Three direct drives in a camera gimbal each turn on one of these, 600 a year in all. Heights count from the drive's mounting face: a bearing of 17 × 26 × 5 mm sits from 4 to 9 mm, a motor rotor of 16 mm bore from 10.5 to 19.5 mm, a 12 × 21 × 5 mm bearing from 22 to 27 mm, and a sensor magnet of 10 mm bore from 30 to 33 mm, while the driven link bears at -9 mm with a 7 mm locating hole and four 2.7 mm screw holes on a 12 mm circle. A 5 mm sleeve with the wiring, or a slip ring's 4.94 mm nose, enters through the middle; the motor gives up to 0.5 N m, and a hard landing puts 60 N sideways, 100 mm beyond the link's face.

Everything sits on one axis, so the shaft is turned. The front bearing slides on from the link's end; the other seats step down towards the far end, so their parts slide on in order from there. I choose aluminium 7075-T6 for low mass and strong small threads.

The sideways load bends it most at the front bearing: 60 N × 115 mm = 6.9 N m. A 17 mm shaft with a 5 mm bore has a section modulus of 480 mm³ there, so the stress is 14 MPa. The bore can therefore be as wide as the sleeve needs.

A collar of 19.5 mm stands between the front bearing and the rotor and locates both. The front seat is 16.98 mm, the rear bearing's 11.98 mm, the rotor's 15.96 mm and the magnet's 9.96 mm, which leaves a thin gap for bonding and avoids pressing on the small bearings. A rear seat of 12.00 mm would miss this: the bearing's bore may be up to 0.008 mm under 12 mm, so the bearing would have to be pressed on. At 11.98 mm a gap of at least 0.012 mm is left.

At the link's end a 6.98 mm spigot, 2 mm long, centres the link. Four M2.5 threads, 7 mm deep, end before the bearing seat.

The part in FreeCAD (millimetres):

```python
"""Drive shaft."""

import math

import FreeCAD as App
import Part
from FreeCAD import Vector

Z = Vector(0, 0, 1)
PITCH = {1.6: 0.35, 2: 0.4, 2.5: 0.45, 3: 0.5, 4: 0.7, 5: 0.8, 6.35: 1.27}


def polar(r, angle):
    return (r * math.cos(math.radians(angle)), r * math.sin(math.radians(angle)))


def ring_of(r, count, first=0):
    return [polar(r, first + 360 * k / count) for k in range(count)]


OUTPUT_SCREWS = ring_of(6, 4, 45)
OUTPUT_Z = -9
OUTPUT_PILOT_D = 7
OUTPUT_THREAD = 7
REAR_BEARING_Z = 22
ROTOR_Z = (10.5, 19.5)
JOURNAL_D = 16.98
SHAFT_TOP = 33
SHAFT_PROFILE = [(2.5, -11), (3.2, -11), (OUTPUT_PILOT_D / 2 - 0.01, -10.7), (OUTPUT_PILOT_D / 2 - 0.01, OUTPUT_Z), (8.2, OUTPUT_Z),
                 (JOURNAL_D / 2, -8.7), (JOURNAL_D / 2, 9), (9.75, 9), (9.75, ROTOR_Z[0]), (7.98, ROTOR_Z[0]), (7.98, 19.7), (7.7, 20),
                 (7, 20), (7, REAR_BEARING_Z), (5.99, REAR_BEARING_Z), (5.99, 29.7), (5.7, 30), (4.98, 30), (4.98, 32.7), (4.7, SHAFT_TOP),
                 (2.5, SHAFT_TOP)]


def turned(profile):
    points = [Vector(r, 0, z) for r, z in profile]
    face = Part.Face(Part.makePolygon(points + points[:1]))
    return face.revolve(Vector(0, 0, 0), Z, 360)


def level(points, z):
    return [Vector(x, y, z) for x, y in points]


def drill(shape, d, points, way, depth):
    return shape.cut([Part.makeCylinder(d / 2, depth, p, way) for p in points])


def tap(shape, d, points, way, depth):
    """Blind threads, with the core hole three pitches deeper."""
    shape = drill(shape, d, points, way, depth)
    return drill(shape, d - PITCH[d], points, way, depth + 3 * PITCH[d])


def make_drive_shaft():
    shaft = turned(SHAFT_PROFILE)
    return tap(shaft, 2.5, level(OUTPUT_SCREWS, OUTPUT_Z), Z, OUTPUT_THREAD)


result = make_drive_shaft()
Part.show(result)
```
